Four legs carry a roller conveyor, so we need 480 a year, all alike. Heights are from the floor.

The leg stands on a 5 mm foot plate and carries a plate whose underside is 569.85 mm up. That top plate is 44 mm wide across the bed. Two bolts pass through it, 114.3 mm apart along the bed, with 19 mm nuts below, so the leg must fit between them. Two ties, 45 mm across, come from the opposite leg with their top edges at 73 and 533 mm, and must end on a flat face.

The worst leg carries 7 kN, a little off-centre, which bends it across the bed with 200 N m. If a load jams against something outside, each leg also gets 900 N along the bed at its top. There is no height adjustment; the floor is shimmed.

The push along the bed decides the shape, so the leg's deep direction lies along the bed.

A channel 76.2 mm deep with 36 mm flanges and 5.5 mm walls has a section modulus of 16,350 mm³ that way. Even as a free cantilever, 900 N x 565 mm = 508 N m gives 31 MPa. The 7 kN adds 9 MPa on 755 mm², and 200 N m across the bed adds 58 MPa on 3,460 mm³. The nuts leave 95 mm between them, so 76.2 mm fits, and the flanges stay within the 44 mm plate.

A channel also suits the ties better than a closed tube. Its open side is 65 mm wide, so a tie enters it and ends flat on the web, where the welder can see the joint.

Mild steel, sawn square at both ends to 564.85 mm, is the whole part. It has no holes, so any leg fits any corner.

The part in OpenSCAD (millimetres):

```openscad
// Leg. It stands on z = 0, the top of the foot plate, 5 mm above the floor; the bed runs along y.

$fn = 96;

INCH = 25.4;
RAIL_TOP = 28.75 * INCH;
RAIL_DEPTH = 6 * INCH;
RAIL_BOTTOM = RAIL_TOP - RAIL_DEPTH;
PLATE = 5;
LEG_W = 3 * INCH;
LEG_FLANGE = 36;
LEG_WALL = 5.5;
TOP_PLATE_T = 8;
LEG_L = RAIL_BOTTOM - TOP_PLATE_T - PLATE;

// The back of the web lies on x = 0, its middle at the origin; the toes point to +x.
module channel_section(depth, flange, wall) {
    difference() {
        translate([0, -depth / 2])
            square([flange, depth]);
        translate([wall, -depth / 2 + wall])
            square([flange, depth - 2 * wall]);
    }
}

linear_extrude(height = LEG_L)
    channel_section(LEG_W, LEG_FLANGE, LEG_WALL);
```
